- Sits between a small diaphragm pump and the thin metal deck it hangs from, on a crop-spraying drone, so that the pump doesn't buzz against the sheet.
- Pump foot: flat, 40 x 58 mm, corners of 4 mm radius. Datum: its centre.
- Four M4 screws pass from the deck into the foot at x = ±11, y = ±22 mm. They reach 10 mm below the deck's underside, and the foot needs at least 6 mm of thread engaged.
- Load: pump and fittings, about 0.41 kg, at up to 3 g in a landing: 12 N pulling away from the deck, plus the pump's vibration.
- Wet with water, crop chemicals and fertiliser; 0 to 40 °C.
- 800 a year.

The pad has to be soft, flat and proof against spray, and the screws limit how thick it can be. EPDM suits water and fertiliser, but the oils and solvents in some crop chemicals swell it. Only the pad's 3 mm edge is open to them, so it is rinsed after an oily mix, and a pad that has swollen is replaced. At 3 mm it leaves 10 - 3 = 7 mm of screw in the foot, one more than needed. A 4 mm pad would use up that margin.

The outline follows the foot, 40 x 58 mm with 4 mm corners, so the clamping pressure spreads over the whole face and no edge sticks out to catch dirt. The four holes are 4.5 mm, which lets the M4 screws pass without dragging the rubber round.

A flat shape with plain holes comes off a steel-rule die in one stroke. The die is cheap enough for 800 pieces a year, and nothing needs finishing afterwards.

CAD program (CadQuery, mm):

```python
"""Pump pad."""

import cadquery as cq

CLEAR = {3: 3.4, 4: 4.5, 5: 5.5}  # ISO 273 medium clearance holes


def grid(xs, ys):
    return [(x, y) for x in xs for y in ys]


def pair(size, middle=0):
    return (middle - size, middle + size)


PUMP_PAD = 3
PUMP_SCREWS, PUMP_FOOT, PAD_R = grid((26, 48), pair(22)), (40, 58), 4


def plate(length, width, thick, radius, d=0, spots=()):
    part = (
        cq.Workplane("XY")
        .box(length, width, thick, centered=(True, True, False))
        .edges("|Z")
        .fillet(radius)
    )
    if spots:
        holes = cq.Workplane("XY").pushPoints(spots).circle(d / 2).extrude(thick)
        part = part.cut(holes)
    return part


PUMP_FOOT_X = sum(x for x, _ in PUMP_SCREWS) / 4

result = plate(*PUMP_FOOT, PUMP_PAD, PAD_R, CLEAR[4], [(x - PUMP_FOOT_X, y) for x, y in PUMP_SCREWS])
```
